Job: the axle on which a small ratchet's catch and its torsion spring sit. It does not turn.

Measure from the rear face of the block that holds it:
- Two cheeks, at 0 to 2 mm and 9.2 to 11.2 mm, each with a 1.04 mm hole in line. The axle will be glued there.
- The catch, at 5.4 to 8.9 mm, bore 1.2 mm.
- The spring's coil, between the rear cheek and the catch, 1.3 mm inside.

The catch presses sideways with up to 25 N. The axle is pushed in from the rear and must not be able to slip out forward if the glue fails. There is 8 mm of room behind the block and 12 mm ahead of it. Dry indoor air; 5 a year.

The holes settle the diameter: 1 mm wire slides through both cheeks and leaves 0.02 mm all round for glue.

Taken as a plain beam between the cheeks, 25 N at the catch's middle gives 25 x 5.15 x 2.05 / 7.2 = 37 N·mm. On a 1 mm wire that is about 370 MPa. Soft 304 would yield, so the stock is hard-drawn 304 wire, which also needs no coating.

The rear end is turned up through 90° at 1.5 mm radius, with a 0.5 mm tail. A bend can't pass a 1.04 mm hole, so the axle can't leave forward, and it gives pliers a grip. The straight part is 22 mm long. It begins 2.7 mm behind the block and runs on 8.1 mm past the front cheek. Both ends are chamfered 0.15 mm to find the holes.

CAD program (FreeCAD, mm):

```python
"""Pawl axle. Origin where its straight part begins."""

import FreeCAD as App
import Part
from FreeCAD import Vector

PIN_CHAMFER = 0.15
PAWL_AXLE_D = 1
PAWL_AXLE_XS = (12.5, 34.5)
PAWL_AXLE_BEND_R, PAWL_AXLE_TAIL = 1.5, 0.5  # its rear end is turned up

length = PAWL_AXLE_XS[1] - PAWL_AXLE_XS[0]
tail_end = PAWL_AXLE_BEND_R + PAWL_AXLE_TAIL

straight = Part.makeCylinder(PAWL_AXLE_D / 2, length)
section = Part.Face(Part.Wire(Part.makeCircle(PAWL_AXLE_D / 2, Vector(0, 0, 0), Vector(0, 0, -1))))
bend = section.revolve(Vector(0, PAWL_AXLE_BEND_R, 0), Vector(1, 0, 0), 90)
tail = Part.makeCylinder(PAWL_AXLE_D / 2, PAWL_AXLE_TAIL,
                         Vector(0, PAWL_AXLE_BEND_R, -PAWL_AXLE_BEND_R), Vector(0, 1, 0))
axle = straight.multiFuse([bend, tail]).removeSplitter()

end_edges = [e for e in axle.Edges
             if e.CenterOfMass.z > length - 0.001 or e.CenterOfMass.y > tail_end - 0.001]
axle = axle.makeChamfer(PIN_CHAMFER, end_edges)

result = axle
Part.show(result)
```
